This cap covers one end of a carrying strap, holds that end and carries the power button. Measure x from the face where the strap enters, y from the centreline and z from the pocket floor.

- Pocket: 45.2 x 38.2 mm, far end half-round. The surface round it falls 1.3 mm by the button and 4 mm by the tip; follow it.
- Strap: 32 mm wide, 3.5 mm thick, arched, top at z = 12.0 where it enters and 11.1 at its slots. Hold it at x = 4.5, y = ±7.5, in slots 6 mm wide along which it slides 5 mm. Each slot pulls with 77 N. The floor has 3.2 mm holes below.
- Button: 16 mm across, at x = 24.5, face at z = 12.7. Its 18.4 mm flange stops at z = 10.0.
- Switch board: upper face at z = 3.7, 2.4 mm holes at x = 24.5, y = ±12.6.

We need 50,000 a year.

The cap is a visible shell with many small seats, so I mould it in ABS with 1.6 mm walls. The roof follows the surface round the pocket and stands 0.3 mm above the button's face at the button's middle. The roof slopes and the face is level, so the roof is 0.9 mm above the face on the strap's side, and the face stands 0.5 mm proud on the tip's side.

Two bosses hang from the roof through the strap's slots. They are 5.4 mm across at the foot and take screws from below. The strap pulls about 3 mm under the roof, so 77 N bends a boss with 230 N mm. On a hollow section of about 16 mm3 that is 14 MPa, which ABS bears.

A 19 mm collar reaches down to z = 10.0. The button runs in its 16.4 mm hole and its flange stops on the collar's end. Two 4.6 mm bosses end at z = 3.7 for the board.

The strap's mouth is 32.4 mm wide at the top. Its sides lean 4 degrees, because the mould's halves close on them. The gate lies in a pocket 0.5 mm deep, so that its stub can't foul the pocket's wall.

CAD program (build123d, mm):

```python
"""Long cap. The brief's datum lies at x = 54, y = 0, z = 62.5 here."""

import math
from functools import cache
from build123d import *

ADD, CUT, KEEP = Mode.ADD, Mode.SUBTRACT, Mode.INTERSECT
DRAFT, RIB_DRAFT = 1, 0.6
SHUT_OFF = 4  # lean of the faces on which the halves of a mould close
GATE_SINK, GATE_H = 0.5, 1  # a gate on a face that fits or runs lies in a pocket, for its vestige
THIN_COVE = 0.75
GAP = 0.2  # between mouldings that fit into each other
PILOT = 2.35
BOSS = 6
SMALL_PILOT = 1.8
SMALL_BOSS = 4.6
BOARD_T = 1.6
BODY = 240
RIM_Z = 60
DOME_HALF, DOME_RISE = 117.5, 10
DOME_SHAPE = {2: 0.15, 4: 0.35, 6: 0.5}  # power: share of the fall from crown to crease
POCKET_Z = 62.5
CAP_W, CAP_RISE = 38, 7.3
LONG_CAP, SHORT_CAP = (54, 99), (-73, -99)  # mouth, tip
STRAP_X = (LONG_CAP[0] + SHORT_CAP[0]) / 2
STRAP_W = 32
STRAP_TOP = 80.5
STRAP_R = 340
STRAP_EYE = 68
STRAP_EYE_Y = 7.5
STRAP_SCREWS = [(STRAP_X + i * STRAP_EYE, j * STRAP_EYE_Y) for i in (1, -1) for j in (1, -1)]
CAP_GATE = 4.5
BUTTON_X, BUTTON_D = 78.5, 16
BUTTON_SEAT_Z = 72.5
BUTTON_BOARD_Z = 64.6
BUTTON_SCREW_Y = 12.6


def disc(d, *at):
    with BuildSketch() as s, Locations(*(at or [(0, 0)])):
        Circle(d / 2)
    return s.sketch


def rect(w, h, r=0, *at):
    with BuildSketch() as s, Locations(*(at or [(0, 0)])):
        RectangleRounded(w, h, r) if r else Rectangle(w, h)
    return s.sketch


def span(x0, x1, y0, y1, r=0):
    return rect(abs(x1 - x0), abs(y1 - y0), r, ((x0 + x1) / 2, (y0 + y1) / 2))


def poly(*points):
    turn = sum(a[0] * b[1] - a[1] * b[0] for a, b in zip(points, points[1:] + points[:1]))
    with BuildSketch() as s:
        Polygon(*(points if turn > 0 else points[::-1]), align=None)
    return s.sketch


def eased(outline, r, where=lambda v: True):
    """The outline with its corners rounded."""
    def sharp(v):
        a, b = [e.tangent_at(0 if (e @ 0 - Vector(v)).length < 1e-4 else 1) for e in s.edges() if e.distance_to(v) < 1e-4][:2]
        return abs(a.dot(b)) < 0.98

    with BuildSketch() as s:
        add(outline)
        fillet([v for v in s.vertices() if where(v) and sharp(v)], r)
    return s.sketch


def prism(outline, z0, z1, lean=DRAFT, mode=ADD, on=Plane.XY):
    """Extrudes the outline from z0 to z1; it narrows on the way by the draft angle."""
    root, solids = on.offset(z0), []
    for face in (root * outline).faces():
        solid = Solid.extrude(face, on.z_dir * (z1 - z0))
        sides = [f for f in solid.faces() if abs(f.normal_at().dot(on.z_dir)) < 0.5]
        solids.append(solid.draft(sides, root, lean if z1 > z0 else -lean) if lean else solid)
    add(solids, mode=mode)


def spun(profile, *at, mode=ADD, on=Plane.XY):
    """Revolves a profile of (r, z) points about Z, at each place."""
    solid = Solid.revolve(Plane.XZ * poly(*profile).face(), 360, Axis.Z)
    add([on * Pos(*p) * solid for p in at or [(0, 0)]], mode=mode)


def bore(d, z0, z1, *at, lead=0.3, lean=0, on=Plane.XY):
    """Holes from the mouth z0 to z1, with a lead-in; they narrow on the way by the draft angle."""
    step, taper = math.copysign(lead, z1 - z0), abs(z1 - z0) * math.tan(math.radians(lean))
    spun([(0, z0), (d / 2 + lead, z0), (d / 2, z0 + step), (d / 2 - taper, z1), (0, z1)], *at, mode=CUT, on=on)


def bosses(at, z0, z1, depth, d=BOSS, pilot=PILOT, on=Plane.XY):
    """Screw bosses from z0 to z1, d across at z1, where their pilot holes open."""
    prism(disc(d, *at), z1, z0, -RIB_DRAFT, on=on)
    bore(pilot, z1, z1 - math.copysign(depth, z1 - z0), *at, lean=RIB_DRAFT, on=on)


def gate_pocket(at, width, z0, z1):
    """A pocket for an edge gate in a wall that runs along X."""
    prism(rect(width, 2 * GATE_SINK, 0, at), z0, z1, 0, CUT)


def dome_z(x, y):
    return RIM_Z + DOME_RISE * (1 - sum(share * ((x / DOME_HALF) ** n + (y / DOME_HALF) ** n) for n, share in DOME_SHAPE.items()))


@cache
def under_dome(lift=0):
    """All that lies under the dome, raised by lift. Unraised, the dome lies 0.6 above the surface round the pocket."""
    steps = [BODY * (k / 16 - 0.5) * 1.02 for k in range(17)]
    skin = Face.make_surface_from_array_of_points([[(x, y, dome_z(x, y) + lift) for x in steps] for y in steps], tol=1e-3, min_deg=6, max_deg=6)
    return Solid.extrude(skin, (0, 0, -RIM_Z))


def domed(outline, z, lift, lean=DRAFT):
    """A drafted body that stands at z and ends in the dome's surface, raised by lift."""
    with BuildPart() as p:
        prism(outline, z, RIM_Z + DOME_RISE + lift + 1, lean)
        add(under_dome(lift), mode=KEEP)
    return p.part


def crown_edges(part):
    return part.faces().filter_by(GeomType.BSPLINE).sort_by(SortBy.AREA)[-1].outer_wire().edges()


BUTTON_TOP = BUTTON_BOARD_Z + BOARD_T
BUTTON_SCREWS = [(BUTTON_X, s * BUTTON_SCREW_Y) for s in (1, -1)]


def cap_outline(cap, by=0):
    mouth, tip = cap
    way = math.copysign(1, tip - mouth)
    centre = tip - way * CAP_W / 2
    return eased((disc(CAP_W + 2 * by, (centre, 0)) & span(centre, tip + way * CAP_W, -CAP_W, CAP_W)) + span(mouth - way * by, centre, -CAP_W / 2 - by, CAP_W / 2 + by), max(1.5 + by, 1.4))


def strap_z(x):
    return STRAP_TOP - STRAP_R + math.sqrt(STRAP_R**2 - (x - STRAP_X) ** 2)


def strap_mouth(cap):
    """The strap's way through a cap's end wall. Its jambs lean, for the mould's halves close on them"""
    with BuildPart() as p:
        prism(rect(4, STRAP_W + 2 * GAP, 0, (cap[0], 0)), strap_z(cap[0]) + GAP, POCKET_Z, -SHUT_OFF)
    return p.part


def cap_gate(cap):
    mouth, tip = cap
    return mouth + math.copysign(CAP_GATE, tip - mouth), CAP_W / 2


def cap_shell(cap):
    """A cap's shell, with the mouth for the strap and the two bosses that pass through its eyes."""
    mouth, tip = cap
    with BuildPart() as p:
        add(domed(cap_outline(cap), POCKET_Z, CAP_RISE))
        fillet(crown_edges(p), 0.7)
        room = domed(cap_outline(cap, -1.6), POCKET_Z, CAP_RISE - 1.6)
        add(room.fillet(THIN_COVE, crown_edges(room)), mode=CUT)
        add(strap_mouth(cap), mode=CUT)
        gate_pocket(cap_gate(cap), 4, POCKET_Z, POCKET_Z + GATE_H)
        eyes = [s for s in STRAP_SCREWS if s[0] * mouth > 0]
        top = dome_z(*eyes[0]) + CAP_RISE
        bosses(eyes, top - 0.7, POCKET_Z, top - 1.5 - POCKET_Z, BOSS - 0.6)
    return p.part


with BuildPart() as p:
    add(cap_shell(LONG_CAP))
    add(domed(disc(BUTTON_D + 3, (BUTTON_X, 0)), BUTTON_SEAT_Z, CAP_RISE - 1, 0))
    prism(disc(BUTTON_D + 2 * GAP, (BUTTON_X, 0)), BUTTON_SEAT_Z, STRAP_TOP, -RIB_DRAFT, CUT)
    top = dome_z(*BUTTON_SCREWS[0]) + CAP_RISE - 1
    bosses(BUTTON_SCREWS, top, BUTTON_TOP, 7.8, SMALL_BOSS, SMALL_PILOT)

result = p.part
```
